Inside a robot's wrist a bevel pinion runs on two 40 x 52 x 7 ball bearings. Distances are from the pinion's apex. The bearings begin at 38 and 118 mm, and a 45 x 55 x 7 lip seal follows at 127.5. The housing offers a 62 H7 bore, open from the rear, with a seating face at 127 and six M5 threads on a 73 mm circle. I want pinion, bearings and seal built up on the bench and pushed in together. The inner rings are clamped on the shaft with a 73 mm spacer between them; the outer rings slide in and are glued. Tooth load is about 600 N at 24 mm, speed up to 1,875 rpm. One per robot, 1,000 robots a year.

A flanged sleeve carries everything as one unit. It is turned in C45, and both bearing seats are ground in the same holding, so they line up whatever the housing's bore is like.

The body is 61.96 mm, a sliding fit in the housing. The seats are 52.02 mm, which lets the outer rings slide in on retaining compound. Between them a 49 mm bore leaves a shoulder 73 mm long, matching the spacer, so tightening the shaft's nut puts no force through the balls. The wall is 5 mm at the seats. The load is light: with 80 mm between bearings, the front one sees about 730 N.

The flange is 84 mm across and 8 mm thick, with six 5.5 mm holes, and holds the seal in a 55 mm mouth.

The model, in FreeCAD:

```python
"""Bend cartridge."""

import math
import FreeCAD as App
import Part
from FreeCAD import Vector

CLEARANCE = {5: 5.5}
LEAD_IN = 0.5


def polar(radius, angle):
    return radius * math.cos(math.radians(angle)), radius * math.sin(math.radians(angle))


def circle_of(count, diameter):
    return [polar(diameter / 2, 180 / count + 360 * k / count) for k in range(count)]


def steps(start, *lengths):
    """Corners (radius, z) of a stepped shaft or bore, from (diameter, z where it ends) in turn."""
    corners = []
    for d, z in lengths:
        corners += [(d / 2, start), (d / 2, z)]
        start = z
    return corners


def turned_piece(outer, inner):
    """A turned piece about z: corners (radius, z) of its outside and its bore, both with z rising. Square outer corners are chamfered."""
    ring = [Vector(r, 0, z) for r, z in outer + inner[::-1]]
    points = []
    for k, here in enumerate(ring):
        come = (here - ring[k - 1]).normalize()
        go = (ring[(k + 1) % len(ring)] - here).normalize()
        if come.cross(go).y < 0:
            points += [here - come * LEAD_IN, here + go * LEAD_IN]
        else:
            points.append(here)
    profile = Part.Face(Part.makePolygon(points + points[:1]))
    return profile.revolve(Vector(0, 0, 0), Vector(0, 0, 1), 360)


B6808 = (40, 52, 7)
BEND_SEAL = (45, 55, 7)
SLIP = 0.04
SEAT_6808 = B6808[1] + 0.02  # G6: the outer ring slides in, on retaining compound
BEND_BEARINGS = (38, 118)
BEND_SEAL_AT = 127.5
CARTRIDGE_END = 135
NOSE_BORE = 62
CARTRIDGE_SEAT = 127
CARTRIDGE = turned_piece(
    steps(BEND_BEARINGS[0], (NOSE_BORE - SLIP, CARTRIDGE_SEAT), (84, CARTRIDGE_END)),
    steps(BEND_BEARINGS[0], (SEAT_6808, BEND_BEARINGS[0] + B6808[2]), (49, BEND_BEARINGS[1]),
          (SEAT_6808, BEND_SEAL_AT), (BEND_SEAL[1], CARTRIDGE_END)))

CARTRIDGE_HOLES = [Part.makeCylinder(CLEARANCE[5] / 2, CARTRIDGE_END - CARTRIDGE_SEAT + 2, Vector(x, y, CARTRIDGE_SEAT - 1))
                   for x, y in circle_of(6, 73)]

result = CARTRIDGE.cut(CARTRIDGE_HOLES)
Part.show(result)
```
